- Closes the top of a steel guide column and gives a thread to the screw that holds an end-stop disc.
- Datum: the column's top face, z = 0.
- Column: 40 outside, 34 inside, open below.
- Disc: 6 mm thick, lies flat on the column's end, so nothing may stand above z = 0.
- Screw: M8 × 20, through the disc, on the column's axis.
- Load: 1,200 N upward on the disc, if a drive runs on into the stop.
- Two a year; plated together with the column.

A plain disc does this job. It is laser cut from 8 mm mild steel at 33.7 mm diameter, which drops into the 34 mm bore with 0.15 mm all round, and is welded in flush with the column's end. The weld is dressed so that the stop disc lies flat.

The 8 mm thickness gives the M8 thread one diameter of engagement. With about 90 mm² of thread in shear, 1,200 N is 13 MPa. The screw reaches 20 − 6 = 14 mm in, so it passes right through and 6 mm stands free in the hollow column. The hole can therefore be tapped through, with no blind end to clean out.

The model, in CadQuery:

```python
"""Column plug. Welded into the column's top and dressed flush; tapped M8 for the stop disc."""

import cadquery as cq

GUIDE_D = 40
GUIDE_WALL, GUIDE_PLUG_T, WELD_PLAY = 3, 8, 0.3


def column_plug_blank():
    return (
        cq.Workplane("XY")
        .circle(GUIDE_D / 2 - GUIDE_WALL - WELD_PLAY / 2)
        .extrude(-GUIDE_PLUG_T)
    )


plug = column_plug_blank().faces(">Z").workplane().hole(8)

result = plug
```
